- A small servo in a robot's hand closes one finger by winding up a tendon 1 mm thick. This part is the winch drum on its shaft.
- All distances are from the servo's face, along its shaft.
- Shaft: 25-tooth spline, 5 mm outside and 4.5 mm at the root, ending at 4 mm.
- Two ball bearings, 8 × 12 × 3.5 mm, carry the drum, at 1.0 to 4.5 mm and at 9.1 to 12.6 mm. Their inner rings are 9.3 mm across at the faces.
- The tendon leaves square to the shaft, in a plane at 6.8 mm.
- Held to 0.9 N m, the servo must pull 300 N. The finger takes up 28 mm of tendon at most.
- The tendon's end must be held inside the part, clear of everything that stands still.
- Between the bearings the housing leaves a bore of 12.1 mm, and its end wall is at 13.2 mm.
- 200 a year.

Torque and pull settle the drum: 0.9 N m / 300 N = 3 mm to the tendon's middle, so the core is 5 mm across. One turn takes up 19 mm, and 28 mm needs a turn and a half. The groove is 3 mm wide and holds three turns side by side.

The flanges are 9 mm across and 0.8 mm thick. They keep the tendon in, and they are also the bearings' shoulders, touching only the inner rings.

Each bearing takes 150 N at 4 mm from the drum's middle. That bends the core with about 50 MPa, before the cross hole raises it. So it is 7075 aluminium, turned from both ends, with the spline cut by a rotary broach.

The hole for the broach is only 0.2 mm deeper than the spline. Alone it would leave 3 mm³ for 5.5 mm³ of chips, and the broach would jam. So a 3 mm hole goes on from that hole's floor, at 4.4 mm, to 6 mm. It adds 11 mm³, and the core bends there with 46 MPa. Only 0.6 mm parts it from the tendon's bore, so the floors of both are milled flat: the tips of drills would meet there, and let chips through to the tendon.

The tendon enters the drum through a 1.5 mm hole, runs along a 2 mm bore and is knotted in a 5 mm pocket inside the far journal. There the knot turns with the drum and rubs on nothing. But the loaded tendon turns square over both ends of the 1.5 mm hole, and sharp edges would cut it. So they are rounded to 0.3 mm, with abrasive cord drawn through the way that the tendon runs. Outside, the cord is led off to both sides of the drum, since some fingers wind it one way and some the other. A fillet all round has no room, as the hole ends 0.05 mm from the flange.

The model, in build123d:

```python
"""Spool."""

import math
from collections import namedtuple
from functools import cache
from build123d import *

TIGHT = 0.006  # bearing journals, k5
LEAD_IN = 0.5
PITCH = {2: 0.4, 2.5: 0.45, 3: 0.5, 4: 0.7, 5: 0.8, 6: 1, 16: 1.5}
REAMED = 0.2  # left by the drill, on the diameter
SPLINE = (5, 4.5, 25, 4)
SPOOL_D, SPOOL_WIDE, SPOOL_FLANGE, SPOOL_BEARING, SPOOL_AT = 5, 3, (9, 0.8), (8, 12, 3.5), 6.8  # the drum's middle lies 6.8 from the servo, between two ball bearings MR128
X, Y, Z = Vector(1, 0, 0), Vector(0, 1, 0), Vector(0, 0, 1)
SKETCH_PLANES = {"x": (Plane.YZ, X), "y": (Plane.XZ, Y), "z": (Plane.XY, Z)}


def point(place, *p):
    return (place * Pos(*p)).position


def direction(place, v):
    return point(place, Vector(v)) - place.position


def polar(r, angle):
    return r * math.cos(math.radians(angle)), r * math.sin(math.radians(angle))


def face_of(runs):
    """A face from (start, middle, end) arcs, joined by straight lines."""
    edges = []
    for (a, middle, b), following in zip(runs, runs[1:] + runs[:1]):
        if (a - b).length > 1e-6:
            edges.append(Edge.make_three_point_arc(a, middle, b))
        if (following[0] - b).length > 1e-6:
            edges.append(Edge.make_line(b, following[0]))
    face = Face(Wire(edges))
    return Sketch([face if face.normal_at().Z > 0 else -face])


def outline(*corners):
    """A polygon of (x, y) or (x, y, radius) corners."""
    spots, runs = [Vector(*c[:2]) for c in corners], []
    for k, c in enumerate(corners):
        p, r = spots[k], c[2] if len(c) > 2 else 0
        u, v = (spots[k - 1] - p).normalized(), (spots[(k + 1) % len(spots)] - p).normalized()
        half = math.acos(max(-1, u.dot(v))) / 2
        runs.append((p + u * (r / math.tan(half)), p + (u + v).normalized() * (r / math.sin(half) - r), p + v * (r / math.tan(half))) if r else (p, p, p))
    return face_of(runs)


def disc(d, x=0, y=0):
    with BuildSketch() as sketch:
        with Locations((x, y)):
            Circle(d / 2)
    return sketch.sketch


def pad(axis, a, b, sketch, mode=Mode.ADD, at=Location()):
    """Extrudes a sketch along an axis from a to b. Its coordinates are the other two, in the order x, y, z."""
    plane, way = SKETCH_PLANES[axis]
    return extrude(at * Pos(way * min(a, b)) * plane.location * sketch, abs(b - a), dir=direction(at, way), mode=mode)


def pocket(axis, a, b, sketch, at=Location()):
    return pad(axis, a, b, sketch, Mode.SUBTRACT, at)


def spin(*corners, mode=Mode.ADD, at=Location()):
    """Revolves an outline of (radius, z) corners about z."""
    return revolve(at * Plane.XZ.location * outline(*corners), Axis(at.position, direction(at, Z)), mode=mode)


Bore = namedtuple("Bore", "kind at way d depth through", defaults=(False,))


def bore_solid(hole, under=0):
    """A tap runs two pitches past a through hole, and its drill two pitches further."""
    r, depth, run_out = (hole.d - under) / 2, hole.depth, 2 * PITCH[hole.d] if hole.kind == "tapped" else 0
    depth += run_out * hole.through
    steps = [(r, 0), (r, depth)]
    if hole.kind == "seat" and not under:
        steps = [(r + LEAD_IN, 0), (r, LEAD_IN), (r, depth)]
    if hole.kind == "reamed":
        steps += [(r - REAMED / 2, depth), (r - REAMED / 2, depth + 0.5)]
    if run_out:
        steps += [(r - run_out / 4, depth), (r - run_out / 4, depth + run_out)]
    profile = Plane.XZ * outline((0, 0), *steps, (0, steps[-1][1]))
    return Plane(hole.at, z_dir=hole.way).location * Solid.revolve(profile.face(), 360, Axis.Z)


def drilled(part, *groups):
    """Cuts the holes, and returns the piece with its undrilled blank and its hole list."""
    holes, blank = [h for group in groups for h in group], part.part
    for kind in ("room", "pilot", "seat", "plain", "reamed", "tapped"):
        if tools := [bore_solid(h) for h in holes if h.kind == kind]:
            add(tools, mode=Mode.SUBTRACT)
    piece = part.part
    piece.blank, piece.holes = blank, holes
    return piece


def bore(at, way, d, depth, kind="plain", through=False):
    return [Bore(kind, Vector(at), Vector(way), d, depth, through)]


def both(v):
    return (-v, v)


SPOOL_BODY = SPOOL_WIDE / 2 + SPOOL_FLANGE[1]  # from the drum's middle to each bearing
SPOOL_END = SPOOL_AT + SPOOL_BODY + SPOOL_BEARING[2]


def spline(less=0):
    """The corners of the servo's 25-tooth shaft."""
    outside, root, teeth, _ = SPLINE
    return [polar(((outside, root)[k % 2] - less) / 2, k * 180 / teeth) for k in range(2 * teeth)]


def spool_profile():
    """Without the drum's groove."""
    r, flange, (a, b), start = (SPOOL_BEARING[0] + TIGHT) / 2, SPOOL_FLANGE[0] / 2, (SPOOL_AT + z for z in both(SPOOL_BODY)), 2 * SPOOL_AT - SPOOL_END
    return [(0, start), (r - 0.3, start), (r, start + 0.3), (r, a), (flange, a), (flange, b), (r, b), (r, SPOOL_END - 0.3), (r - 0.3, SPOOL_END), (0, SPOOL_END)]


@cache
def make_spool():
    """The tendon enters the drum, and is knotted in the far journal."""
    start = 2 * SPOOL_AT - SPOOL_END
    with BuildPart() as part:
        spin(*spool_profile())
        pocket("z", SPOOL_AT - SPOOL_WIDE / 2, SPOOL_AT + SPOOL_WIDE / 2, disc(SPOOL_FLANGE[0] + 1) - disc(SPOOL_D))
        pocket("z", start, SPLINE[3] + 0.2, outline(*spline()))
        chip_room = bore((0, 0, start), Z, 3, SPOOL_AT - 0.8 - start)  # for the broach; its floor and that of the tendon's bore are milled flat
        return drilled(part, chip_room, bore((0, 0, start), Z, SPLINE[1], SPLINE[3] + 0.4 - start), bore((0, 0, SPOOL_END), -Z, 5, 3), bore((0, 0, SPOOL_END), -Z, 2, SPOOL_END - SPOOL_AT + 0.2),
                       bore((SPOOL_D / 2, 0, SPOOL_AT + 0.7), -X, 1.5, SPOOL_D / 2))  # both its ends are then rounded to 0.3 with abrasive cord


result = make_spool()
```
